On the moving head of a pen plotter, a 9 mm cable wrap arrives from above and must be tied down so that its pull never reaches the lead's end in the servo. The plate for this lies against the rear of an upright bar whose top is 23.8 mm above the head plate, the datum for heights. Two M3 bolts come through the bar from the front, 7.5 mm right of the middle at 20 mm and 14 mm left at 12.5 mm, and need something to screw into. A servo's ears cover the bar from 9 mm left to 23.4 mm right, up to 16.1 mm high. Ties are 2.5 mm wide, and a snag may pull with 20 N. Indoors, 300 a year.

The bolts need threads and the cable needs a post, so one piece of 3 mm 5052-H32 sheet does both. Tapped M3 holes give six turns of thread and save two loose nuts behind the bar.

The plate is 40 mm wide and rises to 41 mm, 17 mm above the bar, where a tie can go round the wrap. Two slots of 5.6 × 3.2 mm, 17 mm apart, take the tie. They sit less than 6 mm above the bar's top. A 20 N snag bends the plate most when it pulls the wrap forward over the plate's top edge: it then acts about 22 mm above the bar, which makes 440 N mm. Level with the bar's top the holes leave 33 mm of sheet, so the stress stays under 10 MPa, and 5052-H32 yields at over 150 MPa.

The lower right corner is cut away to clear the servo's ears by about 0.5 mm, which leaves a leg on the left for the lower bolt. A 4 mm eye and five 3.2 mm holes are cut in the same laser pass. Then the two bolt holes are tapped and the plate is anodised black.

CAD program (build123d, mm):

```python
"""Cable plate, seen from the front, with its rear face on z = 0. y is the height above the table; the head plate's top lies at y = 94.04."""

from build123d import *

SHEET = 3.04
SIDES = (-1, 1)  # left, right
PLATE_R = 3.5
HEAD_BOLTS = [(7.5, 114), (-14, 106.5)]  # M3, from the front
CABLE_PLATE_W, CABLE_PLATE_LOW, CABLE_PLATE_HIGH, CABLE_PLATE_NOTCH = 40, 99.5, 135, (-9.5, 110.6)  # the notch clears the servo
CABLE_PLATE_HOLES, SMALL_D = [(-15.5, 131), (0, 131), (15.5, 131), (0, 123.5), (-15.5, 117)], 3.2
CABLE_SLOTS, CABLE_SLOT = [(k * 8.5, 123.5) for k in SIDES], (5.6, 3.2)
CABLE_EYE, CABLE_EYE_D = (3.5, 118.5), 4


def outline(x0, x1, y0, y1, radius):
    """A rounded rectangle by its four edges."""
    with BuildSketch() as plate:
        with Locations(((x0 + x1) / 2, (y0 + y1) / 2)):
            RectangleRounded(x1 - x0, y1 - y0, radius)
    return plate.sketch


def circles(d, places):
    with BuildSketch() as holes:
        with Locations(*places):
            Circle(d / 2)
    return holes.sketch


with BuildPart() as plate:
    with BuildSketch():
        add(outline(-CABLE_PLATE_W / 2, CABLE_PLATE_W / 2, CABLE_PLATE_LOW, CABLE_PLATE_HIGH, PLATE_R))
        add(outline(CABLE_PLATE_NOTCH[0], CABLE_PLATE_W, CABLE_PLATE_LOW - PLATE_R, CABLE_PLATE_NOTCH[1], 0.8), mode=Mode.SUBTRACT)
        add(circles(3, HEAD_BOLTS), mode=Mode.SUBTRACT)  # tapped M3
        add(circles(SMALL_D, CABLE_PLATE_HOLES), mode=Mode.SUBTRACT)
        add(circles(CABLE_EYE_D, [CABLE_EYE]), mode=Mode.SUBTRACT)
        with Locations(*CABLE_SLOTS):
            SlotOverall(*CABLE_SLOT, mode=Mode.SUBTRACT)
    extrude(amount=SHEET)

result = plate.part
```
